Left upright of a cabinet door, 1,593 high and 22 thick. E is from its outer edge, heights from its foot, D behind its face (mm).
- Rails: shoulders E36; tenons 7.8 × 20, D11, heights 11–35, 509–539, 673–703, 1,513–1,575. A 5 mm tongue joins the middle two; their rail is glued and pegged fast at the upper one, and slides 1.2 each way at the lower, whose hole is a slot. Holes 6 mm, E25, at 23, 524, 688, 1,525, 1,563.
- Rail mouldings (10 bead, 4 quirk) mitre at 38, 504, 708, 1,505.
- Case: face D11, doorway edge E5, head 1,588; running gap 2.5.
- Lock behind, 27 × 64: key axis E23, height 588; shank 5, bit 8; screws ±26. Key-plate pins ±40, ±149.
- Behind: screw eyes E20, at 13 and 1,573; netting-strip nails E43.2, at 90, 290, 465, 765, 990, 1,240, 1,465.
- 60 N presses on it anywhere.
- 60 a year.

The lock just fits. Its 27 mm case must lie on the part of the stile that enters the doorway, which starts at E7.5; with the shoulder at E36 there are 28.5 mm.

The stile is routed from cherry. Its outer edge is a lip that laps 5 mm over the post and rests on it, which stops the door and hides the gap. The lip's front edge is stepped and rounded. On the inner side a quirk and bead add 14 mm and meet the rails in mitres; under the sliding rail they stop 1.2 short, and its mortises are longer to match.

The key passes through a slot 7 × 15, which clears its bit. Screw and pin pilots are blind, so none breaks through the other face.

The longest stretch between rails is 797 mm. There 60 N gives 60 × 797 / 4 = 12,000 N·mm, or about 5 MPa on a section 28.5 × 22.

CAD program (FreeCAD, mm):

```python
"""Lock stile."""

import math

import FreeCAD as App
import Part
from FreeCAD import Vector

WIDTH = 340
POST_W = 38
FRAME_T = 22  # rails and door
OPENING = WIDTH - 2 * POST_W
QUIRK = 4
DOOR_BEAD = 10
TENON_T = 8
TENON_L = 20
TENON_EDGE = 12
FIT = 0.1
TWIN_W, HAUNCH_L = 30, 5  # the oval rail's two tenons, and the tongue between them
GLUED_W, SWELL = 75, 1.2  # a rail whose pegs lie further apart is quartersawn, and slides so far each way at its lower peg and mitres
PEG_HOLE = 5.95
PEG_IN = 11
PILOT = 2.1
PILOT_L = 15.5
NAIL_PILOT, NAIL_PILOT_L = 1, 7.5  # brass nails of 1.2
PROUD, GAP, LIP = 11, 2.5, 7.5  # the lip covers the running gap on three sides
DOOR_W, DOOR_LOW, DOOR_HIGH, STILE_W = OPENING - 2 * GAP + 2 * LIP, 152, 1745, 36
EDGE_STEP, EDGE_SUNK, EDGE_R = 7, 2, 4
OVAL_Z = 758
# each rail's low edge, high edge and pegs
ARCH_RAIL = (1657, DOOR_HIGH, (1677, 1715))
OVAL_RAIL = (OVAL_Z - 102, OVAL_Z + 102, (OVAL_Z - 82, OVAL_Z + 82))
BOTTOM_RAIL = (DOOR_LOW, 190, (175,))
DOOR_RAILS = (BOTTOM_RAIL, OVAL_RAIL, ARCH_RAIL)
MESH = 13.4
ROW = 12.5
NET_Z = 186
STRIP_X = 7 * MESH
NAIL_ROWS = (4, 20, 34, 58, 76, 96, 114)  # rows of the netting at which a strip is nailed
EYE_X = 117
EYE_Z = (165, 1725)
EYE_PILOT = 1.3
EYE_PILOT_L = 6.2
KEY_X = -114
KEY_Z = 740
KEY_D = 5
BIT_R = 8
LOCK_SCREW = 26
PLATE_NAILS = (-149, -40, 40, 149)


def slides(rail):
    pegs = rail[2]
    return pegs[-1] - pegs[0] > GLUED_W


def openings(rails):
    """Where an upright's mouldings begin and end; they stop short of a rail that slides, so that its mitres have room."""
    return [(below[1], above[0] - SWELL * slides(above)) for below, above in zip(rails, rails[1:])]


def tenons_of(rail):
    """Each tenon's height, width and length."""
    pegs = rail[2]
    middle, apart = (pegs[0] + pegs[-1]) / 2, pegs[-1] - pegs[0]
    if rail == OVAL_RAIL:
        return [(middle, apart, HAUNCH_L), *[(z, TWIN_W, TENON_L) for z in pegs]]
    return [(middle, apart + 2 * TENON_EDGE, TENON_L)]


def slot(middle, length, width, depth):
    """A round-ended slot, its length along y, sunk by the vector depth."""
    end = Vector(0, length / 2, 0)
    along = Vector(0, (length - width) / 2, 0)
    side = depth.cross(Vector(0, 1, 0)).normalize() * (width / 2)
    outline = Part.Wire([
        Part.LineSegment(middle - along + side, middle + along + side).toShape(),
        Part.Arc(middle + along + side, middle + end, middle + along - side).toShape(),
        Part.LineSegment(middle + along - side, middle - along - side).toShape(),
        Part.Arc(middle - along - side, middle - end, middle - along + side).toShape(),
    ])
    return Part.Face(outline).extrude(depth)


def mortise(height, width, length, play):
    """The room for a tenon."""
    middle = Vector(STILE_W, height - DOOR_LOW, -FRAME_T / 2)
    return slot(middle, width + 2 * play, TENON_T, Vector(-length - 1, 0, 0))


def moulding(low, high, radius):
    """A beaded edge with mitred ends, standing on the stile's inner edge."""
    width = QUIRK + radius
    bend = radius * math.sqrt(0.5)

    def at(x, z):
        return Vector(STILE_W + x, low, z)

    flats = Part.makePolygon([
        at(width, -radius),
        at(width, -FRAME_T),
        at(0, -FRAME_T),
        at(0, 0),
        at(QUIRK / 2, -QUIRK / 2),
        at(QUIRK, 0),
    ])
    bead = Part.Arc(at(QUIRK, 0), at(QUIRK + bend, bend - radius), at(width, -radius)).toShape()
    edge = Part.Face(Part.Wire(flats.Edges + [bead])).extrude(Vector(0, high - low, 0))

    corners = [(0, low), (width, low + width), (width, high - width), (0, high), (0, low)]
    outline = Part.makePolygon([Vector(STILE_W + x, y, 0) for x, y in corners])
    mitred = Part.Face(outline).extrude(Vector(0, 0, -FRAME_T))
    return edge.common(mitred)


def bore(diameter, depth, x, z, bottom=-FRAME_T):
    """A round hole at height z on the door, reaching from bottom towards the front."""
    return Part.makeCylinder(diameter / 2, depth, Vector(x, z - DOOR_LOW, bottom))


# The left stile, from its outer edge at x = 0 and its foot at y = 0:
# a stepped, rounded lip, and the body that enters the case.
height = DOOR_HIGH - DOOR_LOW
lip = Part.makeBox(STILE_W, height, PROUD - EDGE_SUNK, Vector(0, 0, -PROUD))
rounded = [
    e for e in lip.Edges
    if e.CenterOfMass.z > -EDGE_SUNK - 0.001 and e.CenterOfMass.x < STILE_W - 0.001
]
lip = lip.makeFillet(EDGE_R, rounded)
step = Part.makeBox(
    STILE_W - EDGE_STEP, height - 2 * EDGE_STEP, EDGE_SUNK, Vector(EDGE_STEP, EDGE_STEP, -EDGE_SUNK)
)
body = Part.makeBox(STILE_W - LIP, height - LIP, FRAME_T - PROUD, Vector(LIP, 0, -FRAME_T))
mouldings = [
    moulding(low - DOOR_LOW, high - DOOR_LOW, DOOR_BEAD) for low, high in openings(DOOR_RAILS)
]
upright = lip.multiFuse([step, body] + mouldings).removeSplitter()

for rail in DOOR_RAILS:
    for tenon in tenons_of(rail):
        upright = upright.cut(mortise(*tenon, SWELL if slides(rail) else FIT))

key_x = DOOR_W / 2 + KEY_X

holes = [bore(PEG_HOLE, FRAME_T, STILE_W - PEG_IN, z) for rail in DOOR_RAILS for z in rail[2]]
holes += [bore(EYE_PILOT, EYE_PILOT_L, DOOR_W / 2 - EYE_X, z) for z in EYE_Z]
holes += [
    bore(NAIL_PILOT, NAIL_PILOT_L, DOOR_W / 2 - STRIP_X, NET_Z + (row + 0.5) * ROW)
    for row in NAIL_ROWS
]
holes += [bore(PILOT, PILOT_L, key_x, KEY_Z + s * LOCK_SCREW) for s in (-1, 1)]
holes += [bore(NAIL_PILOT, NAIL_PILOT_L, key_x, KEY_Z + y, -NAIL_PILOT_L) for y in PLATE_NAILS]
holes.append(
    slot(
        Vector(key_x, KEY_Z - BIT_R / 2 - DOOR_LOW, 0),
        BIT_R + KEY_D + 2,
        KEY_D + 2,
        Vector(0, 0, -FRAME_T),
    )  # way for the key
)

result = upright.cut(holes).removeSplitter()
Part.show(result)
```
